This outer wall closes the rear right corner of a driverless vehicle, around a bay of electrical gear. From the corner at the top of the frame beams, it must reach a bulkhead 780 mm forward and an inner wall 465 mm across, and rise 226 mm to the deck; a signal tower stands in the corner, 173 mm high, in a separate recess that begins 100 mm across and 70 mm forward. The end wall holds a stop post (four M6, ±36 and ±55 mm about a 16 mm cable hole, 205 across and 98 up) that may be shoved with 300 N at 640 mm above that hole. The side wall carries, by distance forward and height, a main switch with a 48 mm body (450, 110), an antenna (250, 150), a reset station (600, 165) and a sounder (600, 65), each on two M4 screws, at ±43, ±48, ±53 and ±38 mm lengthwise. Hands touch it daily; 30 a year.

Both walls come from one 4 mm S235 blank, laser-cut and folded once with a 4 mm inside radius. That saves a welded seam at the corner.

The corner is cut away 100 × 70 mm and 180 mm high, which leaves 7 mm above the signal tower. Over it a 46 mm band still joins the two walls under the deck.

Four millimetres is enough for M4 threads, nearly six turns, so switch, antenna, reset station and sounder need no nuts inside the bay. The main switch gets a 50 mm opening for its body, the other three a 16 mm cable hole each. The post's M6 holes are plain, 6.6 mm, because the sheet, not the thread, would be too weak for its load. The shove gives 300 N × 640 mm = 192 N·m, or about 0.9 kN on each upper screw, and four turns hold about 6 kN. But held only at its top and bottom edges, 226 mm apart, the wall takes 300 N × 738 mm / 226 mm = 980 N at the deck, 73 mm above those screws: 72 N·m, which over a 100 mm width is about 270 MPa, more than the 235 MPa at which S235 yields. So the post's screws need a thicker piece behind the wall. Exposed edges are broken by 0.5 mm for hands.

CAD program (FreeCAD, mm):

```python
"""Rear right housing."""

import math
import FreeCAD as App
import Part
from FreeCAD import Vector

UP = Vector(0, 0, 1)
LEFT = Vector(-1, 0, 0)
FRONT = Vector(0, 1, 0)
SIDES = (-1, 1)
PASS = {3: 3.4, 4: 4.5, 5: 5.5, 6: 6.6, 8: 9, 10: 11, 12: 13.5, 16: 17.5}  # clearance holes
EDGE_BREAK, FINGER_HOLE_D = 0.5, 25  # chamfer of the cut edges that a hand meets, and of holes from that size


def grid(dx, dy, x=0, y=0):
    """Four points, dx and dy to each side of x, y."""
    return [(x + i * dx, y + j * dy) for i in SIDES for j in SIDES]


HALF_W, HALF_L, CLEARANCE = 1000, 2900, 30
SKIRT_H = 140
SKIRT_TOP = CLEARANCE + SKIRT_H
DECK_TOP = 396
WALL_T = 4
RISER_Y = -1500
STEP_L = 620
HOUSING_Y = RISER_Y - STEP_L
HOUSING_IN = 535  # from the vehicle's middle to where the end wall stops
NOTCH_X, NOTCH_Y, NOTCH_TOP = 100, 70, 350  # lamp recess
POST_X = 795
POST_FOOT_Z = 268
POST_SCREWS = grid(36, 55)
WIRE_HOLE = 16
DEVICES = {"Main switch": (70, 70, 55), "Antenna": (50, 80, 24),
           "Reset station": (60, 90, 36), "Sounder": (60, 60, 30)}
MAIN_SWITCH_AT = (-2450, 280)
ANTENNA_AT = (-2650, 320)
RESET_AT, SOUNDER_AT = (-2300, 335), (-2300, 235)


def holes(d, points, axis, depth):
    return [Part.makeCylinder(d / 2, depth, Vector(*p), axis) for p in points]


def bent_section(long, wide, t, r):
    """The section of the bent sheet: r is its inside radius."""
    b = r + t  # outside radius
    k = math.sqrt(0.5)

    def line(x0, y0, x1, y1):
        return Part.LineSegment(Vector(x0, y0, 0), Vector(x1, y1, 0)).toShape()

    outside = Part.Arc(Vector(-b, 0, 0), Vector(-b + b * k, b - b * k, 0), Vector(0, b, 0)).toShape()
    inside = Part.Arc(Vector(-t, b, 0), Vector(-b + r * k, b - r * k, 0), Vector(-b, t, 0)).toShape()
    return Part.Face(Part.Wire([
        line(-wide, 0, -b, 0),
        outside,
        line(0, b, 0, long),
        line(0, long, -t, long),
        line(-t, long, -t, b),
        inside,
        line(-b, t, -wide, t),
        line(-wide, t, -wide, 0),
    ]))


def dressed(blank, t):
    """A piece of sheet t thick, with its cut edges broken on both faces."""
    bend_line = DECK_TOP - NOTCH_TOP  # length of the bend that the notch leaves
    square = [e for e in blank.Edges if abs(e.Length - t) > 0.01 and abs(e.Length - bend_line) > 0.01]
    free = [e for e in square if not (e.isClosed() and 2 * e.Curve.Radius < FINGER_HOLE_D)]
    return blank.makeChamfer(EDGE_BREAK, free)


def housing_wall():
    """The side and the end wall of a corner, about that corner, with the lamp's notch."""
    long, wide, t = HALF_L - abs(HOUSING_Y), HALF_W - HOUSING_IN, WALL_T
    wall = bent_section(long, wide, t, t).extrude(UP * (DECK_TOP - SKIRT_TOP))
    wall = wall.cut(Part.makeBox(NOTCH_X, NOTCH_Y, NOTCH_TOP - SKIRT_TOP, Vector(-NOTCH_X, 0, 0)))
    x, z = POST_X - HALF_W, POST_FOOT_Z - SKIRT_TOP
    cuts = holes(PASS[6], [(x + u, 0, z + v) for u, v in POST_SCREWS], FRONT, t)
    cuts += holes(WIRE_HOLE, [(x, 0, z)], FRONT, t)
    # main switch, antenna, reset station and sounder
    y, z = MAIN_SWITCH_AT[0] + HALF_L, MAIN_SWITCH_AT[1] - SKIRT_TOP
    cuts += holes(4, [(0, y + v, z) for v in device_screws("Main switch")], LEFT, t)
    cuts += holes(50, [(0, y, z)], LEFT, t)
    for name, (y, z) in (("Antenna", ANTENNA_AT), ("Reset station", RESET_AT), ("Sounder", SOUNDER_AT)):
        cuts += holes(4, [(0, y + HALF_L + v, z - SKIRT_TOP) for v in device_screws(name)], LEFT, t)
        cuts += holes(WIRE_HOLE, [(0, y + HALF_L, z - SKIRT_TOP)], LEFT, t)
    return wall.cut(cuts)


def device_screws(name):
    return [s * (DEVICES[name][1] / 2 + 8) for s in SIDES]


result = dressed(housing_wall(), WALL_T)
Part.show(result)
```
